Design a robot's shoulder-to-elbow link; 400 a year.

Datum: shoulder axis and the shoulder drive's output face. x runs to the elbow, y rearward, z outward. The elbow axis is at x = 1,150, its output face at z = −33.

Shoulder output: 245 mm across, 10 mm pin at x = 90, and centred on 80° and 260°, six M12 threads 15° apart on a 205 mm circle and three 20° apart on 156 mm. Elbow output: 160 mm across, pin at x = 1,212, and centred on 60°, 180° and 300°, four M10 18° apart on 134 mm and one on 94 mm.

Fixed screw heads pass at z = −28 (304 mm circle, shoulder) and −56 (204 mm, elbow). An M24 stop pin enters the inner side at x = 204, y = −21. Cable plates need M8 pairs 96 mm apart outside, at x = 298 and 842, and an M6 earth stud goes in outside at x = 350, y = 24.

To set zero, 8 mm pins pass through the link into the drives' cases, at 276° on the 304 mm circle and 22.5° on the 204 mm circle. At the ends of travel the link's rear edge meets a fixed 32 mm crush pin at x = 235, and the elbow's 50 mm stop pin meets either edge at x = 948.

Peak torques: 7,700 and 3,000 N m. Both drives are greased through the arm.

The link needs a deep, closed section between two round hubs. Cast in ductile iron round a sand core, it comes as one hollow piece, and 400 a year justify the pattern.

Mid-length the box is about 214 mm wide and 94 mm deep with 18 mm walls. With its corners rounded, peak shoulder torque gives 7,700,000 / 420,000 mm³ = 18 MPa, which leaves plenty for stiffness. Two round windows in the inner face hold the core and let the sand out; each has a machined seat and threads for a cover.

All reducer screws enter from outside. Their counterbores leave 17 mm of iron under each head. Pilots centre both outputs, and the pin holes set the angle. Recesses of 332 and 230 mm clear the passing screw heads by 4 and 5 mm. Each hub has two threaded grease ports. A solid boss inside the box backs the M24 thread. Seats are machined from the two flat sides.

The part in FreeCAD (millimetres):

```python
"""Lower arm. The axes are the brief's, but z = 0 lies 165 mm inward of the shoulder drive's output face."""

import math
import FreeCAD as App
import Part
from FreeCAD import Vector

ARM_LENGTH = 1150
STOCK = 3  # machining allowance on castings
DRAFT = 1.5
PITCH = {3: 0.5, 4: 0.7, 5: 0.8, 6: 1, 8: 1.25, 10: 1.5, 12: 1.75, 16: 2, 20: 2.5, 24: 3}
CLEARANCE = {3: 3.4, 4: 4.5, 5: 5.5, 6: 6.6, 8: 9, 10: 11, 12: 13.5, 16: 17.5, 20: 22, 24: 26}
CAP_HEAD = {3: (5.5, 2.5), 4: (7, 3), 5: (8.5, 4), 6: (10, 5), 8: (13, 6), 10: (16, 8), 12: (18, 10), 16: (24, 14), 20: (30, 17)}  # ISO 4762: head, key
ZERO_PIN = 8
SHOULDER_UNIT = {"body_d": 284, "output_d": 245, "case_pcd": 304}  # cycloidal reducer RV-320E
ELBOW_UNIT = {"body_d": 186, "output_d": 160, "case_pcd": 204}  # cycloidal reducer RV-125N


def facing_up(z, x=0, y=0):
    return App.Placement(Vector(x, y, z), App.Rotation())


def facing_down(z, x=0, y=0):
    return App.Placement(Vector(x, y, z), App.Rotation(Vector(1, 0, 0), 180))


def facing_rear(x, y=0, z=0):
    return App.Placement(Vector(x, y, z), App.Rotation(Vector(0, -1, 0), Vector(0, 0, 1), Vector(-1, 0, 0), "ZXY"))


def circle_of(pcd, angles):
    return [(pcd / 2 * math.cos(math.radians(a)), pcd / 2 * math.sin(math.radians(a))) for a in angles]


def corners(u, v):
    return [(u, v), (-u, v), (-u, -v), (u, -v)]


def flipped(spots):
    """The same spots, seen from the other side."""
    return [(u, -v) for u, v in spots]


def figure(points):
    """A closed wire through corners (u, v), or (u, v, radius) where they are rounded."""
    spots = [Vector(p[0], p[1], 0) for p in points]
    turns = []
    for i, p in enumerate(points):
        corner = spots[i]
        if len(p) == 2:
            turns.append([corner])
            continue
        a = (spots[i - 1] - corner).normalize()
        b = (spots[(i + 1) % len(spots)] - corner).normalize()
        half = a.getAngle(b) / 2
        reach = p[2] / math.tan(half)
        middle = (a + b).normalize() * (p[2] / math.sin(half) - p[2])
        turns.append([corner + a * reach, corner + middle, corner + b * reach])
    edges = []
    for i, turn in enumerate(turns):
        edges.append(Part.LineSegment(turns[i - 1][-1], turn[0]).toShape())
        if len(turn) == 3:
            edges.append(Part.Arc(*turn).toShape())
    return Part.Wire(edges)


def rounded_rectangle(width, height, radius):
    return figure([(*p, radius) for p in corners(width / 2, height / 2)])


def turned(profile, plane=App.Placement()):
    """The profile (radius, height) revolved about the plane's normal."""
    face = Part.Face(figure(profile))
    face.rotate(Vector(0, 0, 0), Vector(1, 0, 0), 90)
    return face.revolve(Vector(0, 0, 0), Vector(0, 0, 1), 360).transformed(plane.toMatrix())


def boss(plane, d, depth, above=STOCK, draft=3):
    """A drafted round boss that stands `above` the plane and reaches `depth` under it."""
    return turned([(0, above), (d / 2, above, 2), (d / 2 + (depth + above) * math.tan(math.radians(draft)), -depth), (0, -depth)], plane)


def drafted(width, height, radius, plane, rise, draft=DRAFT):
    """A rounded rectangle raised from the parting plane with draft; a negative rise goes the other way."""
    inset = abs(rise) * math.tan(math.radians(draft))
    base = rounded_rectangle(width, height, radius)
    top = rounded_rectangle(width - 2 * inset, height - 2 * inset, radius - inset)
    top.translate(Vector(0, 0, rise))
    return Part.makeLoft([base, top], True, True).transformed(plane.toMatrix())


CENTRE = [(0, 0)]


def placed(tool, plane, spots):
    return [tool.transformed((plane * App.Placement(Vector(u, v, 0), App.Rotation())).toMatrix()) for u, v in spots]


def seat(plane, d, depth=0, spots=CENTRE, lead=0, above=STOCK + 1):
    """Bore or spot face."""
    r = d / 2
    if lead:
        tool = turned([(0, above), (r + lead, above), (r + lead, 0), (r, -lead), (r, -depth), (0, -depth)])
    else:
        tool = Part.makeCylinder(r, depth + above, Vector(0, 0, -depth))
    return placed(tool, plane, spots)


def drilled(plane, spots, d, depth):
    return placed(Part.makeCylinder(d / 2, depth, Vector(0, 0, -depth)), plane, spots)


def piloted(plane, spots, d, depth, pilot, deep):
    """Blind holes with the drill that goes before a tap or reamer."""
    cone = pilot / 2 * math.tan(math.radians(20))
    tool = turned([(0, 0), (d / 2, 0), (d / 2, -depth), (pilot / 2, -depth), (pilot / 2, -deep), (0, -deep - cone)])
    return placed(tool, plane, spots)


def tapped(plane, spots, m, depth):
    return piloted(plane, spots, m, depth, round(m - PITCH[m] + 0.01, 1), depth + 2 * PITCH[m])


def reamed(plane, spots, d, depth):
    return piloted(plane, spots, d, depth, round(d - 0.2, 1), depth + 1)


def spline(points, start, end):
    """A cubic curve through the points at parameters 0, 1, 2..., with the given derivatives at its ends."""
    n = len(points) - 1
    factors, terms = [0], [start]
    for i in range(1, n):
        factor = 1 / (4 - factors[-1])
        terms.append(((points[i + 1] - points[i - 1]) * 3 - terms[-1]) * factor)
        factors.append(factor)
    slopes = [end]
    for i in range(n - 1, -1, -1):
        slopes = [terms[i] - slopes[0] * factors[i]] + slopes
    poles = [points[0], points[0] + start * (1 / 3)]
    for i in range(1, n):
        poles.append(points[i] * 2 - points[i + 1] + (slopes[i] * 2 + slopes[i + 1]) * (1 / 3))
    poles += [points[n] - end * (1 / 3), points[n]]
    curve = Part.BSplineCurve()
    curve.buildFromPolesMultsKnots(poles, [4] + [1] * (n - 1) + [4], [float(k) for k in range(n + 1)], False, 3)
    return curve.toShape()


def cross_section(x, y0, y1, z0, z1, n, mid, slope):
    y, half, halves = (y0 + y1) / 2, (y1 - y0) / 2, []
    for high, power, side in ((z1 - mid, n[0], 1), (z0 - mid, n[1], -1)):
        lean = min(slope * abs(high), 0.6 * half)
        fine = []
        for k in range(401):
            t = k * math.pi / 400
            r = abs(math.sin(t)) ** (2 / power) if 0 < k < 400 else 0
            across = math.copysign(abs(math.cos(t)) ** (2 / power), math.cos(t))
            fine.append(Vector(x, y + side * (half - lean * r) * across, mid + high * r))
        run = [0]
        for a, b in zip(fine, fine[1:]):
            run.append(run[-1] + (b - a).Length)
        points = [fine[0]]
        for k in range(1, 12):
            s = run[-1] * k / 12
            i = sum(1 for length in run if length <= s) - 1
            points.append(fine[i] + (fine[i + 1] - fine[i]) * ((s - run[i]) / (run[i + 1] - run[i])))
        points.append(fine[-1])
        start, end = [Vector(0, -side * lean, way * high).normalize() * (run[-1] / 12) for way in (1, -1)]
        halves.append(spline(points, start, end))
    return Part.Wire(halves)


def barrel(row, depth):
    """Rows that close an end as a barrel about z."""
    x, y0, y1, z0, z1, n, mid = row
    return [(x + depth * (1 - math.sqrt(1 - f * f)), y0 * f, y1 * f, mid + (z0 - mid) * (1 - (1 - f) ** 4 * 1.3), mid + (z1 - mid) * (1 - (1 - f) ** 4 * 1.3), n, mid)
            for f in (0.12, 0.2, 0.3, 0.4, 0.5, 0.6, 0.7, 0.8, 0.87, 0.93, 0.97, 0.99, 1)]


def evened(rows):
    """Rows at even steps, on curves through the given ones that never overshoot."""
    flat = [(*r[:5], *(r[5] if isinstance(r[5], tuple) else (r[5], r[5])), r[6]) for r in rows]
    steps = [math.hypot(b[0] - a[0], max(abs(v - u) for u, v in zip(a[1:5], b[1:5]))) for a, b in zip(flat, flat[1:])]
    rates = [[(v - u) / h for u, v in zip(a, b)] for a, b, h in zip(flat, flat[1:], steps)]
    slopes = [rates[0], *([2 * p * q / (p + q) if p * q > 0 else 0 for p, q in zip(a, b)] for a, b in zip(rates, rates[1:])), rates[-1]]
    out, count = [], min(max(round(sum(steps) / 15), 12), 40)
    for i in range(count):
        s, k = i * sum(steps) / (count - 1), 0
        while k < len(steps) - 1 and s > steps[k]:
            s, k = s - steps[k], k + 1
        t, h = s / steps[k], steps[k]
        r = [(1 + 2 * t) * (1 - t) ** 2 * a + t * (1 - t) ** 2 * h * p + t * t * (3 - 2 * t) * b + t * t * (t - 1) * h * q for a, b, p, q in zip(flat[k], flat[k + 1], slopes[k], slopes[k + 1])]
        out.append((*r[:5], (r[5], r[6]), r[7]))
    return out


def sculpted(rows):
    """A smooth, drafted solid lofted along x through the rows."""
    rows = evened(rows)
    near = [(rows[max(k - 1, 0)], rows[min(k + 1, len(rows) - 1)]) for k in range(len(rows))]
    steep = [min(math.hypot(1, max(abs(b[1] - a[1]), abs(b[2] - a[2])) / (b[0] - a[0])), 4) for a, b in near]
    sections = [cross_section(*r, math.tan(math.radians(DRAFT)) * s) for r, s in zip(rows, steep)]
    return Part.makeLoft(sections, True, False, False, 8)


SHOULDER_OUT_Y = -165

ARM_PARTING, SHOULDER_FLOOR, ELBOW_FACE, ELBOW_OUT = 158, 195, 160, 132
SHOULDER_HUB_R, ELBOW_HUB_R, ARM_WALL = 170, 118, 18
ARM_FULL = (5, 6)
ARM_WAIST = [(40, 166, 138, 222), (110, 149, 138, 229), (200, 127, 137, 229), (310, 113, 130, 224), (530, 107, 120, 214), (750, 104, 114, 204), (950, 105, 112, 196),
             (1050, 111, 112, 192), (1120, 117, 112, 190)]  # x, half width, inner face, outer face
ARM_ROWS = [*barrel((-SHOULDER_HUB_R, -SHOULDER_HUB_R, SHOULDER_HUB_R, 138, 214, ARM_FULL, ARM_PARTING), SHOULDER_HUB_R),
            *[(x, -half, half, inner, outer, ARM_FULL, ARM_PARTING) for x, half, inner, outer in ARM_WAIST],
            *reversed(barrel((ARM_LENGTH + ELBOW_HUB_R, -ELBOW_HUB_R, ELBOW_HUB_R, 112, 189, ARM_FULL, ARM_PARTING), -ELBOW_HUB_R))]
SHOULDER_DISH = [(0, SHOULDER_FLOOR), (122, SHOULDER_FLOOR, 8), (158, 240), (0, 240)]
ELBOW_SCOOP = [(0, ELBOW_FACE), (280, ELBOW_FACE, 25), (335, 205), (0, 205)]
SCOOP_X = 1372
ARM_LUGS = [(238, 126, 1, 34, 16), (990, 124, 1, 14, 16), (1048, 121, -1, 14, 16)]  # x, reach, side, height over and under the parting
ELBOW_PADS = [(946, 110, side, 6, 42) for side in (1, -1)]  # the elbow's stop pin meets these
HUB_BOSSES, HUB_BOSS_Z = circle_of(SHOULDER_UNIT["case_pcd"], (276, 220, 164)), 216
SHOULDER_ZERO, ELBOW_ZERO = HUB_BOSSES[:1], circle_of(ELBOW_UNIT["case_pcd"], [22.5])  # the setting pin goes on into the flange of the reducer's case
ARM_STOP = facing_down(141, 204, -21)
WINDOWS = [facing_down(138, 310), facing_down(120, 900)]  # core windows
LOWER_PLATE_TAPS = (facing_up(229, 298), [(0, -48), (0, 48)], 8, 12)
UPPER_PLATE_TAPS = (facing_up(205, 842), [(0, -48), (0, 48)], 8, 12)
SHOULDER_OUT = [p for a in (80, 260) for p in circle_of(205, [a - 37.5 + 15 * k for k in range(6)]) + circle_of(156, [a - 20, a, a + 20])]
ELBOW_OUT_SPOTS = [p for a in (60, 180, 300) for p in circle_of(134, [a - 27, a - 9, a + 9, a + 27]) + circle_of(94, [a])]
SHOULDER_OUT_DOWEL, ELBOW_OUT_DOWEL = [(90, 0)], [(62, 0)]
SHOULDER_PORTS, ELBOW_PORTS = circle_of(92, (30, 210)), [(0, -20), (0, 20)]
SHOULDER_GRIP, ELBOW_GRIP = 17, 17
SHOULDER_RELIEF, ELBOW_RELIEF = 141, 114  # machined 4 and 5 clear of the heads of the reducers' case screws
ARM_EARTH_TAP = (facing_up(229, 350, 24), CENTRE, 6, 14)
ARM_BOSSES = (LOWER_PLATE_TAPS, UPPER_PLATE_TAPS, ARM_EARTH_TAP)
GATE_STUB = rounded_rectangle(90, 60, 10)
ARM_CUTS = [
    # screw reliefs
    seat(facing_down(SHOULDER_RELIEF), SHOULDER_UNIT["case_pcd"] + CAP_HEAD[12][0] + 10, above=8),
    seat(facing_down(ELBOW_RELIEF, ARM_LENGTH), ELBOW_UNIT["case_pcd"] + CAP_HEAD[10][0] + 10),
    # case reliefs
    seat(facing_down(-SHOULDER_OUT_Y - 5), SHOULDER_UNIT["body_d"] + 6, above=30),
    seat(facing_down(ELBOW_OUT - 4, ARM_LENGTH), ELBOW_UNIT["body_d"] + 6, above=20),
    # pilots and dowels
    seat(facing_down(-SHOULDER_OUT_Y - 5), SHOULDER_UNIT["output_d"], 5, lead=1),
    reamed(facing_down(-SHOULDER_OUT_Y), SHOULDER_OUT_DOWEL, 10, 12),
    seat(facing_down(ELBOW_OUT - 4, ARM_LENGTH), ELBOW_UNIT["output_d"], 4, lead=1),
    reamed(facing_down(ELBOW_OUT, ARM_LENGTH), ELBOW_OUT_DOWEL, 10, 12),
    # shoulder bolts and elbow bolts
    drilled(facing_down(-SHOULDER_OUT_Y), flipped(SHOULDER_OUT), CLEARANCE[12], 31),
    drilled(facing_down(ELBOW_OUT, ARM_LENGTH), ELBOW_OUT_SPOTS, CLEARANCE[10], 40),
    # cover seats and cover screws
    *[cut for plane in WINDOWS for cut in (seat(plane, 102, above=14), tapped(plane, circle_of(84, range(45, 360, 90)), 5, 10))],
    # counterbores
    seat(facing_up(SHOULDER_GRIP - SHOULDER_OUT_Y), 20, 0, SHOULDER_OUT, above=15),
    seat(facing_up(ELBOW_OUT + ELBOW_GRIP, ARM_LENGTH), 18, 0, ELBOW_OUT_SPOTS, above=30),
    # grease ports
    drilled(facing_up(SHOULDER_FLOOR), SHOULDER_PORTS, 10, 29),
    drilled(facing_up(ELBOW_FACE, ARM_LENGTH), ELBOW_PORTS, 10, 27),
    # stop pin
    seat(ARM_STOP, 54, above=6),
    drilled(ARM_STOP, CENTRE, 24, 40),
    # zero pins
    drilled(facing_down(SHOULDER_RELIEF), flipped(SHOULDER_ZERO), ZERO_PIN, HUB_BOSS_Z - SHOULDER_RELIEF),
    drilled(facing_down(ELBOW_RELIEF, ARM_LENGTH), flipped(ELBOW_ZERO), ZERO_PIN, ELBOW_FACE - ELBOW_RELIEF),
    # equipment threads
    tapped(facing_up(HUB_BOSS_Z), HUB_BOSSES[1:], 8, 12),
    # boss faces, cable plate screws and earth stud
    *[cut for taps in ARM_BOSSES for cut in (seat(taps[0], 36, 0, taps[1]), tapped(*taps))],
    # gate stub
    placed(Part.Face(GATE_STUB).extrude(Vector(0, 0, 8)), facing_rear(2 - SHOULDER_HUB_R, 0, ARM_PARTING + 4), CENTRE),
]


def arm_body():
    body = sculpted(ARM_ROWS)
    body = body.cut(turned(SHOULDER_DISH))
    body = body.cut(turned(ELBOW_SCOOP, facing_up(0, SCOOP_X)))
    body = body.cut(turned([(0, 134), (30, 134, 2), (33, 129, 2), (73, 129), (77, 125), (92, 125, 3), (93, 100), (0, 100)], facing_up(0, ARM_LENGTH)))
    for x, reach, side, over, under in ARM_LUGS + ELBOW_PADS:
        plane = facing_up(ARM_PARTING, x, side * (reach - 17))
        body = body.fuse([drafted(42, 34, 6, plane, height, 1.1) for height in (over, -under)])
    hub = App.Placement(Vector(ARM_LENGTH, 0, 0), App.Rotation(Vector(0, 0, 1), 22.5))
    body = body.fuse(drafted(22, 32, 4, hub * facing_up(ARM_PARTING, ELBOW_HUB_R - 4), -30))
    body = body.fuse([boss(facing_up(HUB_BOSS_Z, *spot), 18, 28, 0) for spot in HUB_BOSSES])
    tops = [taps[0].multVec(Vector(u, v, 0)) for taps in ARM_BOSSES for u, v in taps[1]]
    body = body.fuse([boss(facing_up(top.z, top.x, top.y), 26, 14) for top in tops]).removeSplitter()
    # the seams round the feet of the bosses
    seams = [e for e in body.Edges for top in tops
             if math.hypot(e.CenterOfMass.x - top.x, e.CenterOfMass.y - top.y) < 15 and all(v.Z < top.z for v in e.Vertexes)]
    return body.makeFillet(4, seams)


def arm_room():
    room = sculpted([(x, ARM_WALL - half, half - ARM_WALL, inner + ARM_WALL, outer - ARM_WALL, 4, (inner + outer) / 2 - 6) for x, half, inner, outer in ARM_WAIST[1:-1]])
    room = room.cut(Part.makeCylinder(166, 300))
    room = room.cut(Part.makeCylinder(340, 300, Vector(SCOOP_X, 0, 0)))
    room = room.fuse(turned([(0, 167), (58, 167, 3), (62, 162, 3), (115, 162), (119, 157), (141, 157, 3), (142, 146), (141, 115), (0, 115)]))
    room = room.cut(turned([(0, 10), (34, 10), (26, -38, 4), (0, -38)], ARM_STOP))
    for plane in WINDOWS:
        room = room.cut(turned([(0, 10), (68, 10), (52, -22), (0, -22)], plane))
        room = room.fuse(turned([(0, 40), (33, 40), (35, -29), (0, -29)], plane))
    return room.removeSplitter()


arm = arm_body().cut(arm_room())
for tools in ARM_CUTS:
    arm = arm.cut(tools)

result = arm.removeSplitter()
Part.show(result)
```
